Each arm of our android needs a bracket that joins two drives at the shoulder. The arms are mirror images; 60 brackets a year in all.

Datum: where the roll axis (fore and aft) crosses the arm's own axis (down). The roll drive's rear face is 28 mm behind the datum. It has a 26 mm spigot 2 mm high and four M4 threads on a 48 mm circle. The twist drive hangs on the arm's axis with its top face 49 mm below the datum; it has a 16 mm spigot 2 mm high and four M3 threads on a 36 mm circle. Cables run through the twist drive.

Armour seats 36 mm behind the datum on M3 screws, 24 mm above, below and outward of the roll axis. A cable clip with an M3 screw sits 30 mm from the roll axis, toward the chest and 22.5° above level. A visitor's jerk on the hand can put in 55 N m, any way.

Two drives at right angles call for an angle: an upright cheek behind the roll drive and a foot over the twist drive. It's milled from solid 6061, since a bolted corner would add joints just where the moment is highest.

Armour and drive seat 8 mm apart, which sets the cheek's thickness; the foot is 8 mm too. Bores of 26 and 16 mm centre the drives, and the smaller one passes the cables. Its upper edge is rounded by 1 mm, since the cables bend in there and can chafe on a sharp one as the arm twists. All drive screws are sunk, so the armour lies flat on the cheek.

The worst case bends cheek and foot across their thickness. Beside the drives' screws at least 31 mm of width is left: 55,000 / (31 × 8² / 6) = 166 MPa, against a yield of about 275.

The armour needs three M3 threads, and the outward one changes sides with the arm. With a fourth thread, and the clip's thread on both sides of the rim, one part serves left and right.

The model, in CadQuery:

```python
"""Arm bracket. The origin is on the roll axis in the cheek's rear face, 36 mm behind the datum; x points to the robot's left, y up and z forward."""

import math
import cadquery as cq

LEFT, RIGHT = 1, -1  # the robot faces +z here, and its left is +x
SIDES = {LEFT: "left", RIGHT: "right"}
CLEAR = {2: 2.4, 3: 3.4, 4: 4.5, 6: 6.6, 8: 9, 2.2: 2.6, 2.9: 3.4, 3.5: 4}  # clearance holes
SPOTFACE = {3: 6, 4: 8, 2.2: 4.8, 2.9: 6.2, 3.5: 7.5}
LEAD_IN = 0.5
PITCH = {2: 0.4, 3: 0.5, 4: 0.7, 6: 1, 8: 1.25}
MODULE = {60: (56, 48, 40, 4, 6, 26, 48, 4, 18, 26), 46: (44, 34, 26, 3, 4, 16, 36, 3, 10, 16), 36: (38, 25, 18, 3, 4, 13, 26, 3, 10, 16)}
CLIP_THREAD = 7.5
ROLL_CLIP = 22.5
PLATE_T = 8
ROLL_CHEEK = 30
TWIST_DROP = 49


def angle_link(cheek_r, cheek_t, reach, neck, foot_r, foot_t, height):
    """A cheek round one joint, and a foot square to it for the next."""
    corner = -math.sqrt(cheek_r**2 - (neck / 2) ** 2)
    cheek = (
        cq.Workplane("XY")
        .circle(cheek_r)
        .extrude(cheek_t)
        .union(cq.Workplane("XY").center(0, -reach / 2).rect(neck, reach).extrude(cheek_t))
        .edges("|Z")
        .edges(cq.selectors.BoxSelector((-neck / 2 - 1, corner - 1, -1), (neck / 2 + 1, corner + 1, cheek_t + 1)))
        .fillet(8)
    )
    rise = height - cheek_t
    lean = math.acos(foot_r / math.hypot(neck / 2, rise)) + math.atan2(neck / 2, rise)
    x, z = foot_r * math.sin(lean), height - foot_r * math.cos(lean)
    foot = (
        cq.Workplane("XZ", origin=(0, foot_t - reach, 0))
        .moveTo(-x, z)
        .lineTo(-neck / 2, cheek_t)
        .lineTo(neck / 2, cheek_t)
        .lineTo(x, z)
        .threePointArc((0, height + foot_r), (-x, z))
        .close()
        .extrude(foot_t)
    )
    return cheek.union(foot)


YOKE = MODULE[60][0] / 2 + PLATE_T  # from the arm's axis to the outer face of a shoulder cheek
FOOT_TOP = PLATE_T - TWIST_DROP

bracket = angle_link(ROLL_CHEEK, PLATE_T, TWIST_DROP, 40, 23, PLATE_T, YOKE)

# bores for the spigots of the joint modules' cases
bracket = (
    bracket.cut(cq.Workplane("XY").circle(MODULE[60][9] / 2).extrude(PLATE_T))
    .edges(cq.selectors.NearestToPointSelector((0, 0, PLATE_T)))
    .chamfer(LEAD_IN)
)
bracket = (
    bracket.cut(cq.Workplane("XZ", origin=(0, FOOT_TOP, YOKE)).circle(MODULE[46][9] / 2).extrude(PLATE_T))
    .edges(cq.selectors.NearestToPointSelector((0, -TWIST_DROP, YOKE)))
    .chamfer(LEAD_IN)
)
bracket = (
    bracket.edges("%CIRCLE")
    .edges(cq.selectors.NearestToPointSelector((0, FOOT_TOP, YOKE)))
    .fillet(1)  # the bore's upper edge, where the cables bend in
)

# clearance holes, counterbored for the screws' heads
bracket = (
    bracket.copyWorkplane(cq.Workplane("YX"))
    .polarArray(MODULE[60][6] / 2, 45, 360, 4)
    .cboreHole(CLEAR[4], SPOTFACE[4], 4.5, PLATE_T)
)
bracket = (
    bracket.copyWorkplane(cq.Workplane("ZX", origin=(0, FOOT_TOP, YOKE)))
    .polarArray(MODULE[46][6] / 2, 45, 360, 4)
    .cboreHole(CLEAR[3], SPOTFACE[3], 3.5, PLATE_T)
)
bracket = (
    bracket.copyWorkplane(cq.Workplane("XY", origin=(0, 0, PLATE_T)))
    .polarArray(48 / 2, 0, 360, 4)
    .hole(3, PLATE_T)
)

# blind threads on the cheek's rim, 22.5° above level and drilled three pitches deeper; one for either arm
for side in SIDES:
    out = cq.Vector(-side * math.cos(math.radians(ROLL_CLIP)), math.sin(math.radians(ROLL_CLIP)), 0)
    rim = cq.Plane(origin=out * ROLL_CHEEK + cq.Vector(0, 0, PLATE_T / 2), xDir=(0, 0, 1), normal=out)
    bracket = (
        bracket.copyWorkplane(cq.Workplane(rim))
        .pushPoints([(0, 0)])
        .cboreHole(3 - PITCH[3], 3, CLIP_THREAD, CLIP_THREAD + 3 * PITCH[3])
    )

result = bracket
```
